A robotic mower's height dial, keypad and display need a cover that sheds rain and lets the user read them.

Datum: the console's top is z = 0; y = 0 at the hinge axis, positive to the rear; x from the middle.

- Hinge: two fixed 3 mm pins at z = 7, reaching from x = ±48 to ±60, in lugs that begin at x = ±55.8.
- Dial: centre at y = 47, radius 40.4 mm over its grip ribs, which end at z = 0; above them 39 mm at z = 1, bevelled to 36 mm at its top at z = 4.
- Keypad: 92 x 84 mm, centred at y = 144, top at z = 1.3.
- Steel washer at y = 197, top at z = 0.8. An 8 x 5 mm magnet, with its face at z = 1, must hold the cover shut and signal it.
- Room: a well with half-widths of 67 mm at y = -16, 77 at 66, 92 at 80 and 101 at 227; nothing past y = 230.
- Bonnet: ahead of the well; its edge at y = -16 stands at z = 8, and the open lid comes to rest on it.
- Label: a dark PET film 0.2 mm thick, stuck on the roof from y = 5 to 141, up to 92 mm wide.
- Opens by at least 120° with one finger; survives 30 N at its free edge.
- Sun, rain, falling twigs.
- 30,000 a year.

It must be clear and bear knocks, so it is polycarbonate from a polished mould, 2.5 mm thick. The sun yellows plain polycarbonate and makes it brittle, so the grade must be UV-stabilised. The form is a raised tray with a lower wing on each side. Its roof slopes and sheds water.

A label dark all over would cover the dial, which ends at y = 47 + 40.4 = 87.4, and the display, which lies under the keypad's window from y = 116 to 136; with the lid shut only the keys could be read. So the label's designer is asked for a clear film and adhesive, both UV-stabilised, with dark print only from y = 90 to 102: behind the dial, and ahead of the keypad, which begins at 144 - 42 = 102. The label must be changed before the lid is made: with the dark one, the dial and the display can't be read through the shut lid, and that need is missed. The film keeps its outline and its 0.2 mm, so the roof needs no change and the open lid still comes to rest at 140°. The model below shows the lid alone, without any label.

The front wall stops level with the hinge. If it ran down to the console, its foot would lie 9 mm from the hinge axis and, as the lid opens, pass the dial with only about half a millimetre to spare.

Two eyes with 3.6 mm bores turn on the pins. A boss under the roof holds the magnet 0.2 mm above the washer, so one magnet both shuts the lid and signals it.

A finger lip 40 mm wide reaches 12 mm out at the rear and ends 222 mm from the hinge. If the magnet pulls with about 5 N, the finger needs 5 x 197 / 222 = 4.4 N, plus about half the lid's weight, which acts about halfway from the hinge. The 30 N at this edge is to be tested, with the lid shut and open. Open is far worse: at 140° the roof lies on the bonnet's edge only 13 mm from the hinge axis, so 30 N at the lip prises at the hinge with about 30 x (222 - 13) / 13 = 480 N, or 240 N on each eye, pin and lug. They must be shown to bear this before the mould is cut.

The part in CadQuery (millimetres):

```python
"""Lid. The origin lies on the ground under the middle of the mower's rear axle: the brief's z = 0 is CONSOLE_Z here, and its y = 0 is HINGE_Y."""

import math
import cadquery as cq

SKIN = 2.5                      # the lid's wall
SKIN_CORNER = 1.2
CONSOLE_Z = 224
LID, LID_Z, LID_SLOPE = [(53, -238, 6), (61, -22, 12)], 239.5, 0.043
LID_WINGS = [(45, -163, 3), (80, -149, 4), (83, -99, 3), (91, -93, 3), (94, -31, 6), (45, -26, 3)]
HINGE_Y = -232
HINGE_Z = 231
HINGE_X = 56
HINGE_BORE = 3.6
LID_LIP = (40, 12)
LID_MAGNET_Y = -35
MAGNET = (8, 5)
MAGNET_SEAT = 8.15
MAGNET_BOSS = 11.6
X, Y, Z = cq.Vector(1, 0, 0), cq.Vector(0, 1, 0), cq.Vector(0, 0, 1)


def tan(degrees):
    return math.tan(math.radians(degrees))


def both(half):
    """The left half's corners or places, and their mirror images."""
    return [*half, *((-p[0], *p[1:]) for p in reversed(half))]


def level(plan, z):
    return [(x, y, z, blend) for x, y, blend in plan]


def outline(corners):
    """A closed wire through corners (point, blend); each is rounded by an arc that starts the blend's length before it."""
    arcs = []
    for k, (p, blend) in enumerate(corners):
        a, b = corners[k - 1][0] - p, corners[(k + 1) % len(corners)][0] - p
        blend = min(blend, 0.48 * a.Length, 0.48 * b.Length)
        arcs.append((p + a.normalized() * blend, p, p + b.normalized() * blend))
    edges = []
    for k, (a, p, b) in enumerate(arcs):
        edges += [cq.Edge.makeTangentArc(a, p - a, b), cq.Edge.makeLine(b, arcs[(k + 1) % len(arcs)][0])]
    return cq.Wire.assembleEdges(edges)


def area_normal(points):
    return sum((a.cross(b) for a, b in zip(points, points[1:] + points[:1])), cq.Vector()).normalized()


def meeting(normals):
    """The shortest move that takes a corner one unit along the normal of each face that meets there."""
    a, b, c = (sum((n * n.dot(axis) for n in normals), axis * 1e-4) for axis in (X, Y, Z))
    total = sum(normals, cq.Vector())
    return cq.Vector(total.dot(b.cross(c)), total.dot(c.cross(a)), total.dot(a.cross(b))) * (1 / a.dot(b.cross(c)))


def inset(rings, wall, ends=True):
    """The rings of a lofted body, moved inward so that every face lies wall behind the old one."""
    grid = [[cq.Vector(*p[:3]) for p in ring] for ring in rings]
    hand = math.copysign(1, area_normal(grid[0]).dot(grid[1][0] - grid[0][0]))
    out = []
    for i, ring in enumerate(grid):
        out.append([])
        for j, p in enumerate(ring):
            along = [p - ring[j - 1], ring[(j + 1) % len(ring)] - p]
            across = [(grid[k][j] - p) * (k - i) for k in (i - 1, i + 1) if 0 <= k < len(grid)]
            normals = [a.cross(b).normalized() * hand for a in along for b in across]
            move = meeting(normals) * -wall
            if len(across) == 1:
                cap = area_normal(ring) * (hand * (1 if i == 0 else -1))
                move = move + across[0] * ((wall * ends - move.dot(cap)) / across[0].dot(cap))
            out[-1].append((p + move, max(rings[i][j][3] + move.dot(along[0].normalized()), 0.5)))
    return out


def lofted(rings, wall=0):
    """A solid through rings of corners (x, y, z, blend); with wall, the room inside it."""
    return cq.Workplane(obj=cq.Solid.makeLoft([outline(ring) for ring in inset(rings, wall)], True))


def grown(plan, by):
    """A plan (x, y, blend), larger all round."""
    return [(p.x, p.y, blend) for p, blend in inset([level(plan, 0), level(plan, 1)], -by, False)[0]]


def rectangle(width, length, radius, x=0, y=0):
    return [(x + i * width / 2, y + j * length / 2, radius) for i, j in ((1, -1), (1, 1), (-1, 1), (-1, -1))]


def peg(at, d, length, way=Z, draft=0.5):
    """A pin, boss or hole of diameter d at its root; it narrows along its way by the draft."""
    return cq.Workplane(obj=cq.Solid.makeCone(d / 2, d / 2 - length * tan(draft), length, cq.Vector(*at), way))


def boss(at, length, way, d):
    """A boss whose free end lies at `at`; it widens toward its root."""
    return peg(at, d, length, way, -0.5)


def outside_corners(body, z, least=30):
    """The edges above z at which two faces meet in an outside corner, turning by that many degrees at least."""
    solid = body.solids().val()
    found = []
    for edge in solid.Edges():
        faces = edge.ancestors(solid, "Face").Faces()
        if len(faces) != 2 or edge.Length() < 1e-3 or edge.BoundingBox().zmin < z:
            continue
        middle = edge.positionAt(0.5)
        a, b = (face.normalAt(middle).normalized() for face in faces)
        # a step out of one face and along the other stays in the material only at an inside corner
        if math.degrees(a.getAngle(b)) > least and not solid.isInside(middle + (a - b) * 0.02):
            found.append(edge)
    return found


def lid_z(y):
    return LID_Z + LID_SLOPE * (y - LID[0][1])


def lid_form(wall):
    """A raised tray with a stepped wing on each side."""
    def tray(half, drop, edge):
        plan = both(half)

        def sloped(by, dz):
            return [(x, y, lid_z(y) - drop - dz, r) for x, y, r in grown(plan, by)]

        return lofted([level(grown(plan, 0.3), CONSOLE_Z - 10), sloped(-0.5, edge), sloped(-0.5 - edge, 0)], wall)

    return tray(LID, 0, 3).union(tray(LID_WINGS[1:-1], 5, 2.4))


def lid_notch():
    """The front wall ends level with the hinge, so that it swings past the dial."""
    plan, z0, z1 = rectangle(91, 14, 2, 0, LID[0][1]), CONSOLE_Z - 2, HINGE_Z - 0.5
    return lofted([level(plan, z0), level(grown(plan, -(z1 - z0) * tan(3)), z1)])


def lid_lip():
    """The finger lip at the rear edge."""
    (width, reach), y = LID_LIP, LID[1][1]

    def section(half, at, low, high):
        return [(x, at, z, 0.6) for x, z in ((half, low), (half, high), (-half, high), (-half, low))]

    return lofted([
        section(width / 2, y - 5, lid_z(y) - 2.6, lid_z(y) + 0.5),
        section(width / 2 - 3, y + reach, lid_z(y) - 1.6, lid_z(y) + 0.3),
    ])


room = lid_form(SKIN)
room = room.newObject(outside_corners(room, CONSOLE_Z)).fillet(SKIN_CORNER)
below = cq.Workplane("XY", origin=(0, -130, CONSOLE_Z)).rect(400, 400).extrude(-100)
lid = lid_form(0).cut(room).cut(below).cut(lid_notch())

# magnet boss and its seat
magnet_at = (0, LID_MAGNET_Y, CONSOLE_Z + 1)
lid = (
    lid.union(boss(magnet_at, 30, Z, MAGNET_BOSS).intersect(lid_form(SKIN / 2)))
    .cut(cq.Workplane("XY", origin=magnet_at).circle(MAGNET_SEAT / 2).extrude(MAGNET[1]))
    .cut(peg(magnet_at, 7.2, 20))
)

# finger ribs
for y0, y1 in ((-88, -40), (-143, -104)):
    lid = lid.union(
        cq.Workplane("XY", origin=(0, (y0 + y1) / 2, lid_z(y0) - 6))
        .pushPoints([(-72, 0), (72, 0)])
        .rect(1.8, y1 - y0)
        .extrude(4.5, taper=0.5)
    )

lid = lid.union(lid_lip())

# hinge bosses and bores
hinge_boss = boss((HINGE_X - 0.5, HINGE_Y, HINGE_Z), 4, cq.Vector(-1, 0, 0), 7.5)
hinge_bore = cq.Workplane("YZ", origin=(HINGE_X, HINGE_Y, HINGE_Z)).circle(HINGE_BORE / 2).extrude(-8)
lid = lid.union(hinge_boss).union(hinge_boss.mirror("YZ"))
lid = lid.cut(hinge_bore).cut(hinge_bore.mirror("YZ"))

result = lid
```
